A six-drawer chest, carried by one person, needs its back and two ends. Loaded it weighs 25 kg, half on each hand.

Datum: middle of the chest's lower front edge; y back, z up.
- Width: 531.8 inside for the drawers; it passes posts 542 apart, fixing heads included.
- Depth: back face at y 270, flush with the lid.
- Floor at z 27, compartment floor at 254, lid seam at 303.
- Slides, each end: 4 mm fixings at y 51.5 and 243.5, z 56, 137, 182 and 227.
- Lid stay, each end: 4 mm pivot at y 227, z 294; it lies inside the end, behind y 160.
- Hand openings: 94 by 28, corners 3, centred at y 135, z 273.
- Hinge: 4 mm fixings at x ±82.5 and ±247.5, z 294.
- Lock rod: 4 mm, turning in the back at x 0, z 277.5.

Damp garages; 10,000 a year.

Back and ends are one blank of 0.6 mm DC01, folded twice into a U. The rear corners then need no joint, and the panels stay square while floor and compartment are spot welded in.

The chest is carried, so the sheet is thin: about 1,070 by 276 mm at 4.7 kg/m² is 1.4 kg. The outside width of 533 mm leaves 4.5 mm a side to the posts for fixing heads. The front hems fold outward and stand 1.2 mm proud, so the chest is 535.4 mm wide there and the gap is 3.3 mm.

Thin edges cut hands and bend easily. The upright front edges are therefore hemmed, and so is the top of each end from y 6 to 150, where it stops short of the lid stay. The ends' tops behind y 150, the back's top, the lower edges and the hand openings stay single, and the front hems' cut edges lie on the outside at y 6, facing back. Left as cut, all of these 0.6 mm edges could cut hands. The flat blank is therefore brushed on both faces before it is folded and coated, which rounds its edges by about 0.2 mm on each face.

Holes for 4 mm rivets are 4.3 mm, which leaves room for the powder coat. The rod's hole is 4.5 mm and serves as its rear bearing. The hand openings are plain; separate grips behind them have to take the 125 N on each hand.

The model, in CadQuery:

```python
"""Chest shell. Back and ends. The hem along each end's top stops short of the stay."""

import cadquery as cq

THIN = 0.6
HEM = 6
CHEST_W = 533  # frameless, so that it passes between the posts
CHEST_D = 270
PLINTH = 27
WELL = 254
SEAM = 303
CHEST_LOCK = 277.5
END, REAR = CHEST_W / 2 - THIN, CHEST_D - THIN  # inner faces
KNUCKLE = 4
HINGE_HOLES = 9
HINGE_PITCH = 165
PIVOT = cq.Vector(0, CHEST_D + KNUCKLE / 2, SEAM)
STAY_EYE = PIVOT + cq.Vector(0, -45, -9)
GRIP_L = 94
GRIP_LIP = 28
ROD_D = 4
PULL_OUT = 13
RIVET_HOLE = 4.3  # takes a 4 mm rivet once it is coated
SHORT = {"start": PULL_OUT + 1.5, "outer_holes": (37, 229)}
SHALLOW = {"height": 41, "slide_z": 16}
DEEP = {"height": 85, "slide_z": 24}
SMALL = SHALLOW
ROW = 45
TOP_ROW = 252
ROW_TOPS = [TOP_ROW - k * ROW for k in range(4)]
CHEST_DRAWERS = [(d, top - d["height"]) for d, top in zip((SMALL, SHALLOW, SHALLOW, DEEP), ROW_TOPS)]


def hem(at, toward, length, t, up=(0, 0, 1)):
    """An open hem. It stands on the middle of a sheet's edge, on the face that it folds away from."""
    normal = cq.Vector(*toward).cross(cq.Vector(*up))
    low = 1.5 * t - HEM
    return (
        cq.Workplane(cq.Plane(origin=at, xDir=toward, normal=normal))
        .workplane(offset=-length / 2)
        .moveTo(0, low)
        .lineTo(0, 0)
        .threePointArc((1.5 * t, 1.5 * t), (3 * t, 0))
        .lineTo(3 * t, low)
        .lineTo(2 * t, low)
        .lineTo(2 * t, 0)
        .threePointArc((1.5 * t, 0.5 * t), (t, 0))
        .lineTo(t, low)
        .close()
        .extrude(length)
    )


def hand_hole():
    return (
        cq.Workplane("XY", origin=(0, CHEST_D / 2, WELL + 5))
        .box(CHEST_W, GRIP_L, GRIP_LIP, centered=(True, True, False))
        .edges("|X")
        .fillet(3)
    )


x, foot, top, front = CHEST_W / 2, PLINTH - THIN, SEAM - 1.5 * THIN, 1.5 * THIN

# Back and ends, folded to an inside radius of THIN
# The flat blank is brushed on both faces first; the edges' rounding of about 0.2 isn't modelled
inside = (
    cq.Workplane("XY", origin=(0, front, foot))
    .box(2 * END, REAR - front, top - foot, centered=(True, False, False))
    .edges("|Z and >Y")
    .fillet(THIN)
)
shell = (
    cq.Workplane("XY", origin=(0, front, foot))
    .box(CHEST_W, CHEST_D - front, top - foot, centered=(True, False, False))
    .edges("|Z and >Y")
    .fillet(2 * THIN)
    .cut(inside)
)

for side in (-1, 1):
    shell = shell.union(hem((side * END, front, (foot + top) / 2), (side, 0, 0), top - foot, THIN, up=(0, -1, 0)))
    shell = shell.union(hem((side * x, 78, top), (-side, 0, 0), 144, THIN))

# Holes through both ends
rivets = [(STAY_EYE.y, STAY_EYE.z)]
rivets += [(SHORT["start"] + y, z + d["slide_z"]) for y in SHORT["outer_holes"] for d, z in CHEST_DRAWERS]
shell = shell.cut(
    cq.Workplane("YZ", origin=(-x, 0, 0)).pushPoints(rivets).circle(RIVET_HOLE / 2).extrude(CHEST_W)
)
shell = shell.cut(hand_hole())

# Holes through the back
back = cq.Workplane("XZ", origin=(0, REAR, 0))
hinge_holes = [((k - 1.5) * HINGE_PITCH, SEAM - HINGE_HOLES) for k in range(4)]
shell = shell.cut(back.pushPoints(hinge_holes).circle(RIVET_HOLE / 2).extrude(-THIN))
shell = shell.cut(
    back.pushPoints([(0, CHEST_LOCK)]).circle(ROD_D / 2 + 0.25).extrude(-THIN)  # bears the lock rod
)

result = shell
```
